An overhead rail hangs from a building's steel on short posts of 80 mm square tube. This part joins a post's end to what it meets: the rail's 100 mm wide top flange below, or the steel above. Both offer four M10 bolt points in a rectangle of 66 × 136 mm, centred on the post. On the rail, the 66 mm side lies across the flange. The worst pull on one post is 13 kN, straight down, as a loaded carrier passes. The posts are closed by welding and zinc plated, so air and fluid must get out. The hall is dry. We need 320 a year.

The pull tries to bend the plate between the post's face, 40 mm from the middle, and the bolts at 68 mm. Each side takes 6.5 kN on a 28 mm lever, or 182 N m. In S235, 100 mm wide and 12 mm thick, that gives 76 MPa. At 6 mm it would be 303 MPa and the plate would yield.

The outline is 100 × 166 mm, which matches the flange's width and leaves 15 mm from the outer bolts' centres to the edge. The 28 mm between post and bolts also makes room for the weld and a socket. A fifth 11 mm hole in the middle vents the post. The part is flat with plain holes, so the laser cuts it complete and one pattern serves both ends.

The part in CadQuery (millimetres):

```python
"""Hanger plate."""

import cadquery as cq

BOTH = (-1, 1)
CLEAR = {3: 3.2, 5: 5.5, 6: 6.6, 8: 9, 10: 11, 12: 13.5}  # ISO 273
HANGER_W = 100
HANGER_L = 166
HANGER_T = 12
HANGER_BOLTS = [(a * 33, b * 68) for a in BOTH for b in BOTH]
HANGER_HOLES = [*HANGER_BOLTS, (0, 0)]  # the middle one vents the post


def make_hanger_plate():
    return (
        cq.Workplane("XY")
        .rect(HANGER_W, HANGER_L)
        .extrude(HANGER_T)
        .edges("|Z")
        .fillet(10)
        .faces(">Z")
        .workplane(origin=(0, 0, HANGER_T))
        .pushPoints(HANGER_HOLES)
        .hole(CLEAR[10])
    )


result = make_hanger_plate()
```
